- Two of these sit on a ball screw's journal, one on each side of a bearing pair. A lock nut clamps spacers and inner rings against the screw's shoulder.
- Distances from that shoulder: inner rings from 13 to 37 mm, lock nut from 50 mm.
- Journal: 17 h5. Shoulder: 20 outside, with a 0.3 mm chamfer.
- Inner rings: 17 bore, 26.4 outside. Lock nut: 28 outside.
- The first spacer turns inside a fixed cover with a 25 mm hole; the second inside a 33 mm bore.
- Speed 1,500 rpm. Thrust 2,000 N, 10 kN in a crash, besides the nut's clamping.
- Needed: 800 a year.

Both gaps are 13 mm, so one piece serves both sides. It is turned from C45 bar, and both faces are then ground parallel: a wedge here would tilt the inner rings and bend the journal as the nut is tightened.

The outside is 24 mm. That leaves 0.5 mm all round in the cover's hole and still lands well on the inner ring. The 17.05 bore slides over the journal without a press.

The smallest contact is at the screw's shoulder, between 17.65 and 19.4 mm diameter. That is 51 mm², so a 10 kN crash adds about 196 MPa, which C45 bears. The outer edges have 0.5 mm chamfers, so no burr there can hold the faces apart. The bore has a 0.3 mm chamfer at both ends. Sharp edges would leave 67 mm² of contact, but they have only 0.025 mm of play round the journal: a burr there, or the small radius that grinding leaves in the journal's corner, would hold the first spacer off the shoulder and tilt it. The chamfer clears a corner radius of up to 0.3 mm. Oil is enough protection.

CAD program (CadQuery, mm):

```python
"""Spacer. One on each side of the inner rings; the lock nut draws all four against the screw's shoulder."""

import cadquery as cq

LEAD_IN = 0.5
MOUTH = 0.3  # the bore's chamfers, which clear the radius in the journal's corner
SPACER_D, SPACER_L, SPACER_BORE = 24, 13, 17.05

spacer = (
    cq.Workplane("XY")
    .circle(SPACER_D / 2)
    .extrude(SPACER_L)
    .edges("%CIRCLE")
    .chamfer(LEAD_IN)
    .faces(">Z")
    .workplane()
    .hole(SPACER_BORE)
    .edges("%CIRCLE")
    .edges(cq.selectors.RadiusNthSelector(0))
    .chamfer(MOUTH)
)

result = spacer
```
